This is the handle by which an owner draws the litter basket out of a pool robot's bow and also lifts the robot, with 70 N in all. Datum is the centreline (x), midships (y astern) and keel (z), in mm. The basket offers two arms at x ±103 with undersides at z 123.7, between ribs at x 99 and 106.8, and screw holes at y -203 and -217. The basket's grille stands behind the handle with its front at y -196.3, and its foot, 2.5 thick, lies on the arms under the heads of the rear screws. The deck above leaves a gabled opening whose edges fall by 0.324 per mm from z 169.3 on the centreline to x ±128.5, with the peak rounded to a radius of 100; the handle passes out through it and should continue the deck's bow, swept 20.7 degrees with a nose of radius 126. Fingers come down through a slot 150 wide between y -243 and -199. A soft bumper strip 90 long and 9.5 high is pegged on at x -34, 0 and 34. Sun and pool water are constant; 20,000 are made a year.

The handle has to fill the bow's opening, fit a hand and stay light. I make it a hollow ASA injection moulding with 2.5 mm walls, open at the top so that the core lifts out. The open side is hidden by the deck. Plain ABS turns brittle in constant sun, and this part lifts the robot. ASA has an acrylic rubber in place of the butadiene that sunlight attacks, so it stays tough far longer; it shrinks about as much as ABS and suits the same mould.

Its front follows the bow's sweep, and it keeps 1.6 mm from the deck's gable all along. Behind the front it is cut to the line of the hand slot, so the middle becomes a bar about 24 mm deep and 18 high for the fingers to close round. Toward the sides its belly drops, which makes room for the arms.

Two bosses a side stand under each arm, and screws come down through the arms into them: 70 N over four is 17.5 N each across the screws. The pull acts at the bar's middle, about 30 mm above the arms' undersides, so it also tips the handle with 70 × 30 = 2,100 N mm. The front pair, 14 mm ahead of the rear, holds that with 2,100 / 14 = 150 N, or 75 N each along the screw. A front screw, 2.9 × 9.5, has about 4.5 mm of full thread in its boss, which at 20 MPa in shear strips at π × 2.6 × 4.5 × 20 = 735 N, so the screws hold. The rear screws pass through the grille's foot as well, so they must be 2.9 × 13 to reach at least as deep. Their pilots are up to 11 mm deep.

Three 4 mm holes in the front take the bumper's pegs; a slide forms them.

CAD program (FreeCAD, mm):

```python
"""Basket grip, moulded in ASA for the sun."""

import math
import FreeCAD as App
import Part
from FreeCAD import Vector

WALL = 2.5
DRAFT = 1.0
FINE_DRAFT = 0.6
SEAM_Z = 96                                   # deck meets hull
HALF_WIDTH, CORNER_Y, BOW_SWEEP, NOSE_R = 225, -192, 20.7, 126
BOW_SLOPE = math.tan(math.radians(BOW_SWEEP))
NOSE_Y = CORNER_Y - HALF_WIDTH * BOW_SLOPE
ARCH_Z, ARCH_SLOPE, ARCH_R, NOTCH_X = 169.3, 0.324, 100, 128.5
SLOT_HALF = 75
SLOT_NOSE_Y = -249
SLOT_END_Y = -223.5
SLOT = [(0, SLOT_NOSE_Y, 100), (SLOT_HALF, SLOT_END_Y, 12)]
BOW_STRIP_HALF = 40
BOW_STRIP_Z = 152
BOW_STRIP_DROP = 6.5
BOW_PEGS = (-34, 0, 34)
PILOT = 2.3
BOSS = 6.2
BASKET_TOP = 126.2
FLANGE_Z = BASKET_TOP - WALL
ARM_X, ARM_SCREWS_Y, GRIP_END_Y, SHUT_OFF, GRIP_GAP = 103, (-203, -217), -196.6, 3.2, 1.6
GRIP_BELLY = [(0, 146, 30), (45, 133.5), (68, 125), (96, 110, 20), (113, 105, 5), (122, 127)]
GRIP_BEVEL_Z, GRIP_BEVEL = 123, 30
tan = lambda degrees: math.tan(math.radians(degrees))
bow_y = lambda x: NOSE_Y + abs(x) * BOW_SLOPE
arch_z = lambda x: ARCH_Z - abs(x) * ARCH_SLOPE
both_sides = lambda spots: [(side * x, y) for side in (1, -1) for x, y in spots]
FLAT = App.Placement()
ALONG = App.Placement(Vector(), App.Rotation(Vector(1, 0, 0), 90))   # profiles in (x, z), drawn out along -y


def outline(corners, inset=0.0, height=0.0, plane=FLAT):
    """A closed line through corners (u, v) or (u, v, radius), moved in by inset."""
    spots = [Vector(c[0], c[1], 0) for c in corners]
    hand = math.copysign(1, sum(a.cross(b).z for a, b in zip(spots, spots[1:] + spots[:1])))
    bends = []
    for k, corner in enumerate(corners):
        a = (spots[k] - spots[k - 1]).normalize()
        b = (spots[(k + 1) % len(spots)] - spots[k]).normalize()
        tip = spots[k] + Vector(-a.y - b.y, a.x + b.x, 0) * (hand * inset / (1 + a.dot(b)))
        tip.z = height
        turn = math.atan2(a.cross(b).z, a.dot(b))
        r = max(corner[2] - inset * math.copysign(1, turn * hand), 0.3) if len(corner) > 2 and corner[2] else 0
        run = r * math.tan(abs(turn) / 2)
        bends.append((tip - a * run, tip + (b - a).normalize() * (r / math.cos(turn / 2) - r), tip + b * run) if r else (tip,))
    bends, edges = [[plane.multVec(p) for p in bend] for bend in bends], []
    for bend, after in zip(bends, bends[1:] + bends[:1]):
        if len(bend) == 3:
            edges.append(Part.Arc(*bend).toShape())
        if (after[0] - bend[-1]).Length > 1e-6:
            edges.append(Part.LineSegment(bend[-1], after[0]).toShape())
    return Part.Wire(edges)


def prism(corners, start, end, draft=0.0, inset=0.0, plane=FLAT):
    """The outline drawn out from start to end along the plane's normal, narrowing by the draft on its way."""
    first = outline(corners, inset, start, plane)
    if not draft:
        return Part.Face(first).extrude(plane.Rotation.multVec(Vector(0, 0, end - start)))
    return skin(first, outline(corners, inset + abs(end - start) * tan(draft), end, plane))


def skin(lower, upper):
    """A solid of flats and cones between outlines that have the same corners."""
    faces = [Part.Face(lower), Part.Face(upper)]
    for a, b in zip(lower.Edges, upper.Edges):
        if isinstance(a.Curve, Part.Line):
            a0, a1 = a.firstVertex().Point, a.lastVertex().Point
            b0, b1 = b.firstVertex().Point, b.lastVertex().Point
            faces.append(Part.Face(Part.makePolygon([a0, a1, b1, b0, a0])))
        else:
            faces += Part.makeLoft([Part.Wire([a]), Part.Wire([b])], False, True).Faces
    return Part.Solid(Part.Shell(faces))


def peg(d, start, end, draft, at):
    """A round pin or boss, d across at start."""
    length = abs(end - start)
    return Part.makeCone(d / 2, d / 2 - length * tan(draft), length, Vector(*at, start), Vector(0, 0, end - start))


def pilot(mouth, end, at):
    """The cored hole for a thread-forming screw 2.9."""
    return peg(PILOT, mouth, end, FINE_DRAFT, at)


def symmetric(half):
    """The corners of the right half, then their mirror images on the way back."""
    return list(half) + [(-c[0], *c[1:]) for c in reversed(half) if c[0]]


def behind(plane, inset=0.0):
    """All that lies behind the plane, by inset or more."""
    return Part.makeBox(2000, 2000, 1000 - inset, Vector(-1000, -1000, -1000)).transformed(plane.toMatrix())


def arch(inset=0.0):
    """The opening in the bow through which the drawer leaves, in (x, z)."""
    return symmetric([(NOTCH_X + 2.8, SEAM_Z - 20), (NOTCH_X, arch_z(NOTCH_X) - inset, 1), (0, ARCH_Z - inset, ARCH_R)])


GRIP_PLAN = symmetric([(0, NOSE_Y, NOSE_R), (130, bow_y(130)), (130, -170)])
GRIP_TOP, GRIP_INSET = 170, 0.7
strip_z = lambda x: BOW_STRIP_Z - BOW_STRIP_DROP * (x / BOW_STRIP_HALF) ** 2
GRIP_END = App.Placement(Vector(0, GRIP_END_Y, 146), App.Rotation(Vector(0, 0, 1), Vector(0, 1, -tan(SHUT_OFF))))


def grip_front(inset):
    return prism(GRIP_PLAN, GRIP_TOP, 95, DRAFT, GRIP_INSET + inset)


def grip_body(inset):
    """The handle's outside, before its top and back are cut; with an inset, the hollow in it."""
    body = grip_front(inset)
    body = body.common(prism(symmetric([*GRIP_BELLY, (GRIP_BELLY[-1][0] + 0.8, GRIP_TOP + 10)]), 160, 300, 0, inset, ALONG))
    for side in (1, -1):
        normal = Vector(side * BOW_SLOPE, -1, 0).normalize() - Vector(0, 0, tan(GRIP_BEVEL))
        bevel = App.Placement(Vector(0, NOSE_Y + 1.6, GRIP_BEVEL_Z), App.Rotation(Vector(0, 0, 1), normal))
        body = body.common(behind(bevel, inset))
    return body.cut(prism(symmetric([*SLOT, (SLOT_HALF, -150)]), GRIP_TOP + 1, 95, -DRAFT, 0.2 - inset))


def bow_peg_holes():
    holes = []
    for x in BOW_PEGS:
        y = min(bow_y(x) + 16, bow_y(max(abs(x), 24)) + 7)
        holes.append(Part.makeCylinder(2, y + 300, Vector(x, y, strip_z(x)), Vector(0, -1, 0)))
    return holes


grip = grip_body(0).cut(grip_body(WALL))
# Bosses for the basket's arms
spots = both_sides([(ARM_X, y) for y in ARM_SCREWS_Y])
core = grip_body(WALL / 2)
for at in spots:
    grip = grip.fuse(peg(BOSS, FLANGE_Z, 95, -FINE_DRAFT, at).common(core))
grip = grip.removeSplitter()
for hole in [pilot(FLANGE_Z, FLANGE_Z - 11, at) for at in spots] + bow_peg_holes():
    grip = grip.cut(hole)
grip = grip.common(prism(arch(GRIP_GAP), 160, 300, plane=ALONG))
grip = grip.common(behind(GRIP_END))

result = grip.removeSplitter()
Part.show(result)
```
